The lid of a drone's battery cassette must keep out spray and detergent. It closes on a flat aluminium plate, and we need the seal between them.

From the middle of the cassette:
- The lid's rim follows a rectangle of 236 x 124 mm. A tongue, 112 mm wide, continues it forward to 110 mm from the middle. The lid's wall is 3 mm thick.
- Eight M4 screws stand 56.5 mm ahead and aft, at 70 and 112.5 mm to each side. Water can run down them.
- Round each screw the lid has a stop of 9 mm diameter, which holds it 2 mm off the plate.
- At each screw the lid's rim widens to a flat seat, which reaches at least 7.9 mm inward from the screw's axis.

The lid is opened only for service, and the seal should stay on the plate then. 300 cassettes are built a year.

The stops fix a gap of 2 mm, so a 3 mm sheet of closed-cell EPDM sponge is squeezed by a third. Sponge follows a moulded rim with little force, and closed cells don't soak up water. It is self-adhesive and stays on the plate.

The shape is flat, so it is cut from sheet in one piece, without joints in the corners. The band is 5 mm wide, which leaves 2 mm of margin for the lid's 3 mm wall.

At each screw the band swings inward. A notch, open to the outside, clears the 9 mm stop by 1 mm all round, and 5 mm of sponge continue behind it. Water that comes down a screw therefore stays outside the seal.

The notches are 11 mm wide because lid and plate have 4.5 mm holes for the M4 screws, so they can shift by 0.5 mm against each other. In a 9.4 mm notch, which clears the stop by only 0.2 mm, a stop could then pinch the sponge and not reach the plate. The lid's seats press on at least 1.8 mm of the sponge behind each notch, even when the lid has shifted by 0.5 mm.

The tongue has no screw at its front end, so the squeeze there depends on the lid's stiffness and needs a spray test.

CAD program (build123d, mm):

```python
"""Lid gasket."""

import math
from build123d import *

BATTERY_W = 236
BATTERY_D = 124
BATTERY_SCREW = (112.5, 56.5)
LID_SCREW_X = 70
LID_STOP_D = 9
SPONGE_T = 3
SPONGE_W = 5
TONGUE = (112, -110)
UP = (0, 0, 1)
SIDES = (-1, 1)


def corners(x, y):
    return [(i * x, j * y) for i in SIDES for j in SIDES]


def whole(half):
    return [*half, *((-x, y) for x, y in reversed(half) if x)]


def outline(points, plane=Plane.XY):
    """A polygon; a third number rounds that corner."""
    with BuildSketch(plane) as sketch:
        flat = [tuple(p[:2]) for p in points]
        area = sum(a[0] * b[1] - a[1] * b[0] for a, b in zip(flat, flat[1:] + flat[:1]))
        Polygon(*(flat if area > 0 else flat[::-1]), align=None)
        for p in points:
            if len(p) > 2 and p[2] > 0:
                fillet(sketch.vertices().sort_by_distance((*p[:2], 0))[0], p[2])
    return sketch.sketch


def inset(points, by):
    """The polygon with each side moved inward."""
    p = [Vector(*q[:2]) for q in points]
    turn = math.copysign(1, sum(a.cross(b).Z for a, b in zip(p, p[1:] + p[:1])))
    normals = [Vector(UP).cross(b - a).normalized() * turn for a, b in zip(p, p[1:] + p[:1])]
    return [tuple(q + (m + n) * (by / (1 + m.dot(n))))[:2] for q, m, n in zip(p, normals[-1:] + normals, normals)]


LID_SCREWS = corners(*BATTERY_SCREW) + corners(LID_SCREW_X, BATTERY_SCREW[1])
LID_PLAN = whole([(TONGUE[0] / 2, TONGUE[1]), (TONGUE[0] / 2, -BATTERY_D / 2), (BATTERY_W / 2, -BATTERY_D / 2), (BATTERY_W / 2, BATTERY_D / 2)])

notch = LID_STOP_D + 2  # clears the stops when the lid shifts on its screws
reach = BATTERY_D - 2 * BATTERY_SCREW[1] + notch
with BuildPart() as gasket:
    with BuildSketch():
        with Locations(*LID_SCREWS):
            Circle(notch / 2 + SPONGE_W)
        add(outline(LID_PLAN) - outline(inset(LID_PLAN, SPONGE_W)))
        add(outline(LID_PLAN), mode=Mode.INTERSECT)
        for x, width in ((LID_SCREW_X, notch), (BATTERY_W / 2, reach)):
            with Locations(*corners(x, BATTERY_D / 2)):
                RectangleRounded(width, reach, notch / 2 - 0.1, mode=Mode.SUBTRACT)
    extrude(amount=SPONGE_T)

result = gasket.part
```
